A chocolate spinning machine stands on a hollow tapered pedestal, 460 mm deep, and this part closes its front or rear. Measured from the floor and the centre line, it reaches from 45 mm up to the deck's underside at 771.6 mm, where the pedestal is 352 mm wide; the sides lean out 14.5 degrees downward. The side walls are 1.9 mm steel sheets only 400 mm wide, centred in the depth, and must be joined to it. A 38.1 mm square cross tube lies against its back at the bottom, and two tubes of the same size pass through it at 290 mm each side, between 45 and 83 mm up. A fan with a 204 mm ring blows out through it, 106 mm to one side and 450 mm up, held at four M5 points 150 mm apart across and 250 mm in height. It helps to carry a 110 kg head on rubber mounts. Forty are needed a year.

The side walls stop 30 mm short of each end of the pedestal, so this wall has to turn the corner. I cut it from 1.9 mm S235 by laser and fold a 30 mm flange along each sloping edge, with an inside radius of 2.5 mm. The flange meets the side wall edge to edge for a flush weld, and it stiffens the tall sheet that the head stands on. It stops 2 mm short at top and bottom, measured along the slope. Its ends are square to the slope, so its outer face keeps 0.8 mm clear of the deck and 3 mm of the lower edge.

The fan gets a 205 mm hole. Its four fixings are 5 mm holes for pressed-in studs that point inward, so nobody has to hold a screw from outside. Notches of 39.1 mm give the two through tubes 0.5 mm a side, enough for a welded base. Front and rear take the same part, turned round.

The model, in build123d:

```python
"""End wall. Front and rear wall: y is the height, the flanges stand inward."""

from math import cos, radians, sin, tan
from build123d import *

STUD_D = 5
TOP_Z = 775
TOP_W = 350
LEAN = 14.5
SKIRT_Z = 45
WALL_T, WALL_R, WALL_FLANGE = 1.9, 2.5, 30
DECK_T = 3.42
WALL_TOP = TOP_Z - DECK_T
SLOPE = (WALL_TOP - SKIRT_Z) / cos(radians(LEAN))
WALL_END_GAP = 2                # flanges stop short of deck and skirt
TUBE = 38.1
SIDE_TUBE_X = 290
TUBE_NOTCH = TUBE + 1
FAN_X, FAN_Z, FAN_HOLE = 106, 450, 205
FAN_STUDS = (150, 250)


def half_width(z):
    """Half the width of the pedestal at a height."""
    return TOP_W / 2 + (TOP_Z - z) * tan(radians(LEAN))


def corners(width, length):
    """The four points of a rectangular hole pattern."""
    return [(x * width / 2, y * length / 2) for x in (-1, 1) for y in (-1, 1)]


def polar(radius, angle):
    return radius * cos(radians(angle)), radius * sin(radians(angle))


def bent_section(legs, thickness, radius):
    """The section of a bent strip in the XZ plane. legs: straight, angle, straight ...; it starts along +x with its underside on z = 0."""
    at, heading, under, over = Vector(0, 0, 0), 0, [], []

    def up(angle):
        return Vector(-sin(radians(angle)), 0, cos(radians(angle)))

    for k, step in enumerate(legs):
        if k % 2 == 0:
            to = at + up(heading - 90) * step
            under.append(Edge.make_line(at, to))
            over.append(Edge.make_line(at + up(heading) * thickness, to + up(heading) * thickness))
        else:
            reach = radius + thickness if step > 0 else -radius
            centre, turns = at + up(heading) * reach, (heading, heading + step / 2, heading + step)
            under.append(Edge.make_three_point_arc(*(centre - up(a) * reach for a in turns)))
            over.append(Edge.make_three_point_arc(*(centre - up(a) * (reach - thickness) for a in turns)))
            heading += step
            to = centre - up(heading) * reach
        at = to
    ends = [Edge.make_line((0, 0, 0), (0, 0, thickness)), Edge.make_line(at, at + up(heading) * thickness)]
    return Face(Wire(under + over + ends))


FAN_STUD_POINTS = [(FAN_X + x, FAN_Z + y) for x, y in corners(*FAN_STUDS)]
TUBE_NOTCHES = [(x * SIDE_TUBE_X, SKIRT_Z + TUBE / 2) for x in (-1, 1)]
WALL_INSET = (WALL_R + WALL_T) / cos(radians(LEAN))
END_WALL_FACE = [(s * (half_width(z) - WALL_INSET), z) for s, z in ((-1, SKIRT_Z), (1, SKIRT_Z), (1, WALL_TOP), (-1, WALL_TOP))]

with BuildPart() as part:
    with BuildSketch():
        Polygon(*END_WALL_FACE, align=None)
        with Locations((FAN_X, FAN_Z)):
            Circle(FAN_HOLE / 2, mode=Mode.SUBTRACT)
        with Locations(*TUBE_NOTCHES):
            Rectangle(TUBE_NOTCH, TUBE_NOTCH, mode=Mode.SUBTRACT)
    extrude(amount=WALL_T)
    edge = Pos(END_WALL_FACE[1]) * Rot(0, 0, LEAN) * Pos(-1, WALL_END_GAP)
    section = edge * bent_section([1, 90, WALL_FLANGE - WALL_R - WALL_T], WALL_T, WALL_R)
    flange = extrude(section, SLOPE - 2 * WALL_END_GAP, dir=(*polar(1, 90 + LEAN), 0))
    mirror(flange, Plane.YZ)
    with Locations(*FAN_STUD_POINTS):
        Hole(STUD_D / 2)

result = part.part
```
